A gas-loaded oil cylinder helps to hold up a robot arm, and this is the tube in which its 63 mm piston, 30 mm long, travels 240 mm. The tube stands between a yoke and a head whose faces are 272 mm apart, in 78 H7 recesses 16 mm deep in the yoke and 12 mm deep in the head; four M12 tie rods on a 76 mm square pull the two together. Oil fills the head's side at up to 180 bar, with a burst disc at 240 bar, and an O-ring of 73 × 3 mm must seal the tube within the head's recess, while the yoke's side holds only air; 500 a year are built.

The length follows from the recesses: 272 + 16 + 12 = 300 mm. The barrel is S355 tube, turned outside to 77.94 mm so that it slips into both recesses, and ground in its 63 mm bore because the piston's seal runs over most of it.

The wall is 7.5 mm, and 5.1 mm under the O-ring's groove. At the burst disc's 240 bar the thick-walled hoop stress there is at most 24 × (36.6² + 31.5²) ÷ (36.6² − 31.5²) = 161 MPa, under half of yield. The O-ring's groove is 4 mm wide and 2.4 mm deep and starts 4 mm from the head's end, so it lies wholly inside the 12 mm recess; the 3 mm cord is squeezed by a fifth. The yoke's end has no groove, since it holds no oil. Chamfers of 1.5 mm in the bore lead the piston seal in. The outside is painted only between the recesses: the last 16 mm at the yoke's end and 12 mm at the head's end, with the groove, are masked and stay bare, since 0.03 mm of paint a side would fill the 0.06 mm of play there.

The part in build123d (millimetres):

```python
"""Cylinder barrel."""

import math
from collections import namedtuple
from build123d import *

FLANGE_Z = -250
Bolts = namedtuple("Bolts", "circle count size")
Gear = namedtuple("Gear", "flange_d flange_t body_d back length output_d case output crank_r sun_r offset ratio kg")
FLANGE_GEAR = Gear(220, 22, 180, 12, 70, 156, Bolts(200, 12, 8), Bolts(134, 12, 8), 32, 11, 0, 57, 13)
OUTPUT_PILOT_L = 5
DRAIN_WAY_D = 32
FLANGE_GAUGE_R = 122
Motor = namedtuple("Motor", "flange flange_t body body_l cap cap_l pilot bolts shaft_d shaft_l centre kg")
MAIN_MOTOR = Motor(192, 16, 176, 165, 150, 38, 180, Bolts(215, 4, 12), 32, 58, 12, 25)
PIN_D = 40
BEARING_D = 68
BEARING_W = 19
SPACER_W = 9
SIDE_PLAY = 0.1
EYE_R = 50
EYE_W = 52
FORK_GAP = 56
SPACER_PROUD = (FORK_GAP - EYE_W) / 2  # the rest of a spacer sits in the bearing's bore, which holds it until the pin is in
SPACER_L = SPACER_W - SIDE_PLAY / 2
PIN_HEAD_D = 90
PIN_HEAD_T = 9
STUD_FACE_Y = 143
STUD_SEAT_L = 38
STUD_RING_T = 2.5
PIN_STEP_D = 50
SHIM_T = 1
DISTANCE_D = 48
PIN_CAP_GAP = 1.5
DOG_HUB_R = 38
DOG_T = 25
DOG_BUSH_D = 44
DOG_SPIGOT = 10
CHEEK_GAP = 326
CHEEK_T = 44
CARRIER_FACE_Y = 84
CARRIER_SPIGOT = 10
ELBOW_MOTOR_Y = 158
RING_BORE = 240
RING_W = 25
WRIST_GAP = 190
WRIST_W = 270
WRIST_GEAR_Z = -150
TOOL_D = 200
TOOL_PILOT = 100
BORE_D = 63
BARREL_D = 78
ROD_D = 36
YOKE_FACE = 48
HEAD_X = 320
BARREL_SEAT = 12
YOKE_SEAT = 16
ROD_L = 350
PISTON_L = 30
ROD_THREAD_L = 30
DISH_T = 2
HUB_T = 20
HUB_D = 236
HUB_SPIGOT = 90
CROSS_TOP = -2 * DISH_T - HUB_T


def bevelled(profile):
    """A profile's points (r, z), with each corner (r, z, chamfer) broken."""
    points = []
    for k, (r, z, *chamfer) in enumerate(profile):
        for near in (profile[k - 1], profile[(k + 1) % len(profile)]) if chamfer else ():
            share = chamfer[0] / math.dist((r, z), near[:2])
            points.append((r + (near[0] - r) * share, z + (near[1] - z) * share))
        if not chamfer:
            points.append((r, z))
    return points


def half_section(profile):
    return Face(Wire.make_polygon([(r, 0, z) for r, z in bevelled(profile)]))


TIP_SEAT_Y, TIP_SEAT_D, TIP_SEAT_L = 78, 80, 20
PIN_R, PIN_STEP_R, ROD_R = PIN_D / 2 - 0.01, PIN_STEP_D / 2 - 0.01, (ROD_D - 0.07) / 2  # the rod is 36 f7 once it is chromed


def pin_profile(length, step=0):
    """step: from the head to the shoulder, if the pin has one."""
    neck = [(PIN_R, -step, 0.5), (PIN_STEP_R, -step, 1), (PIN_STEP_R, 0, 0.5)] if step else [(PIN_R, 0, 0.5)]
    return [(0, -length), (PIN_R, -length, 1.5), *neck, (PIN_HEAD_D / 2, 0, 0.5), (PIN_HEAD_D / 2, PIN_HEAD_T, 2), (0, PIN_HEAD_T)]


def tube_profile(bore, d, length):
    return [(bore / 2, 0, 0.5), (d / 2, 0, 0.5), (d / 2, length, 0.5), (bore / 2, length, 0.5)]


CARRIER_FOOT_Y = CARRIER_FACE_Y - CARRIER_SPIGOT
CARRIER_L = ELBOW_MOTOR_Y - CARRIER_FOOT_Y
CARRIER_SHOULDER = STUD_FACE_Y - CARRIER_FOOT_Y
TIP_BEARING_Z = WRIST_GAP / 2 - SPACER_L - TIP_SEAT_Y
TIP_MOUTH_Z, TIP_FLOOR_Z, TIP_LIP_R = TIP_BEARING_Z + SPACER_L - SPACER_PROUD, TIP_BEARING_Z - BEARING_W, DISTANCE_D / 2 + 0.8  # the lip keeps the grease in
GUIDE_D = 44
WIPER_L = 6
WIPER_COLLAR_D = 52
WIPER_COLLAR_L = 15
DOG_BUSH_L, DOG_BUSH_HEAD = DOG_T + 0.4, 12
TOOL_T = WRIST_GEAR_Z - FLANGE_GEAR.length - FLANGE_Z
TOOL_TOP, TOOL_RIM_R = TOOL_T + OUTPUT_PILOT_L, FLANGE_GAUGE_R + 6
BARREL_L = HEAD_X - YOKE_FACE + YOKE_SEAT + BARREL_SEAT
SEAL_GROOVE = 4
SEAL_DEPTH = 2.4
PISTON_GROOVE_D, PISTON_GROOVE_W, PISTON_LAND = 52, 4.2, 13  # ISO 7425-1
ROD_NECK_D, ROD_NECK_L = 20, 5
STUD_L = FORK_GAP + STUD_RING_T + STUD_SEAT_L - PIN_CAP_GAP
WRIST_PIN_L = SHIM_T + WRIST_W - PIN_CAP_GAP
PROFILES = {
    "fork_pin": pin_profile(143),
    "wrist_pin": pin_profile(WRIST_PIN_L, SHIM_T + (WRIST_W - WRIST_GAP) / 2),
    "trunnion_pin": pin_profile(SHIM_T + CHEEK_T + CHEEK_GAP + 34, SHIM_T + CHEEK_T),
    "rod_stud": [(0, -STUD_L), (PIN_R, -STUD_L, 1.5), (PIN_R, 0, 0.5), (EYE_R, 0, 0.5), (EYE_R, 12, 3), (0, 12)],
    "bearing_spacer": [(PIN_D / 2 + 0.1, 0, 0.5), (25, 0, 0.5), (25, 3), (BEARING_D / 2 - 0.2, 3, 0.5), (BEARING_D / 2 - 0.2, SPACER_L, 1.5),
                       (PIN_D / 2 + 0.1, SPACER_L, 1)],
    "lever_spacer": tube_profile(RING_BORE + 0.4, 256, STUD_FACE_Y - RING_W - CARRIER_FACE_Y),
    "wrist_bearing_seat": [(TIP_LIP_R, -TIP_SEAT_L, 0.5), (TIP_SEAT_D / 2 - 0.05, -TIP_SEAT_L, 1), (TIP_SEAT_D / 2 - 0.05, 0), (48, 0, 0.5), (48, TIP_MOUTH_Z, 2),
                           (BEARING_D / 2, TIP_MOUTH_Z, 1), (BEARING_D / 2, TIP_FLOOR_Z), (30, TIP_FLOOR_Z), (30, TIP_FLOOR_Z - 4), (TIP_LIP_R, TIP_FLOOR_Z - 4, 0.5)],
    "motor_carrier": [(MAIN_MOTOR.pilot / 2, 0, 1), (RING_BORE / 2 - 0.01, 0, 1), (RING_BORE / 2 - 0.01, CARRIER_SHOULDER), (130, CARRIER_SHOULDER, 0.5),
                      (130, CARRIER_L, 2), (MAIN_MOTOR.pilot / 2, CARRIER_L, 1)],
    "tool_flange": [(DRAIN_WAY_D / 2, 8, 1), (TOOL_PILOT / 2, 8), (TOOL_PILOT / 2, 0, 1), (TOOL_D / 2, 0, 1), (TOOL_D / 2, TOOL_TOP - 10), (TOOL_RIM_R, TOOL_TOP - 10, 1),
                    (TOOL_RIM_R, TOOL_TOP, 1), (FLANGE_GEAR.output_d / 2, TOOL_TOP, 1), (FLANGE_GEAR.output_d / 2, TOOL_T), (DRAIN_WAY_D / 2, TOOL_T, 1)],
    "wiper_collar": [(ROD_D / 2 + 0.5, 0, 0.5), (WIPER_COLLAR_D / 2 + 0.04, 0, 0.5), (WIPER_COLLAR_D / 2 + 0.04, WIPER_COLLAR_L, 1), (GUIDE_D / 2, WIPER_COLLAR_L, 0.5),
                     (GUIDE_D / 2, WIPER_COLLAR_L - WIPER_L), (ROD_D / 2 + 0.5, WIPER_COLLAR_L - WIPER_L)],
    "gripper_hub": [(35, CROSS_TOP - 8, 1), (HUB_SPIGOT / 2 - 0.02, CROSS_TOP - 8, 1), (HUB_SPIGOT / 2 - 0.02, CROSS_TOP), (HUB_D / 2, CROSS_TOP, 1),
                    (HUB_D / 2, -2 * DISH_T, 1), (TOOL_D / 2, -2 * DISH_T), (TOOL_D / 2, 0, 0.5), (TOOL_PILOT / 2 - 0.02, 0), (TOOL_PILOT / 2 - 0.02, 6, 1), (35, 6, 1)],
    "cylinder_barrel": [(BORE_D / 2, 0, 1.5), (BARREL_D / 2 - 0.03, 0, 1), (BARREL_D / 2 - 0.03, BARREL_L - 4 - SEAL_GROOVE),
                        (BARREL_D / 2 - SEAL_DEPTH, BARREL_L - 4 - SEAL_GROOVE), (BARREL_D / 2 - SEAL_DEPTH, BARREL_L - 4),
                        (BARREL_D / 2 - 0.03, BARREL_L - 4), (BARREL_D / 2 - 0.03, BARREL_L, 1), (BORE_D / 2, BARREL_L, 1.5)],
    "piston": [(0, 0), (BORE_D / 2 - 0.05, 0, 1), (BORE_D / 2 - 0.05, PISTON_LAND), (PISTON_GROOVE_D / 2, PISTON_LAND),
               (PISTON_GROOVE_D / 2, PISTON_LAND + PISTON_GROOVE_W), (BORE_D / 2 - 0.05, PISTON_LAND + PISTON_GROOVE_W),
               (BORE_D / 2 - 0.05, PISTON_L, 1), (0, PISTON_L)],
    "piston_rod": [(0, -ROD_THREAD_L), (12, -ROD_THREAD_L, 2), (12, -ROD_NECK_L), (ROD_NECK_D / 2, -ROD_NECK_L), (ROD_NECK_D / 2, 0),
                   (ROD_R, 0, 1.5), (ROD_R, ROD_L, 1.5), (ROD_NECK_D / 2, ROD_L), (ROD_NECK_D / 2, ROD_L + ROD_NECK_L), (12, ROD_L + ROD_NECK_L),
                   (12, ROD_L + ROD_THREAD_L, 2), (0, ROD_L + ROD_THREAD_L)],
    "dog_bush": [(10.5, -DOG_SPIGOT, 0.5), (DOG_BUSH_D / 2 - 0.05, -DOG_SPIGOT, 1), (DOG_BUSH_D / 2 - 0.05, DOG_BUSH_L), (DOG_HUB_R - 4, DOG_BUSH_L, 0.5),
                 (DOG_HUB_R - 4, DOG_BUSH_L + DOG_BUSH_HEAD, 2), (10.5, DOG_BUSH_L + DOG_BUSH_HEAD, 0.5)],
}
name = "cylinder_barrel"

with BuildPart() as part:
    revolve(half_section(PROFILES[name]), Axis.Z)

result = part.part
```
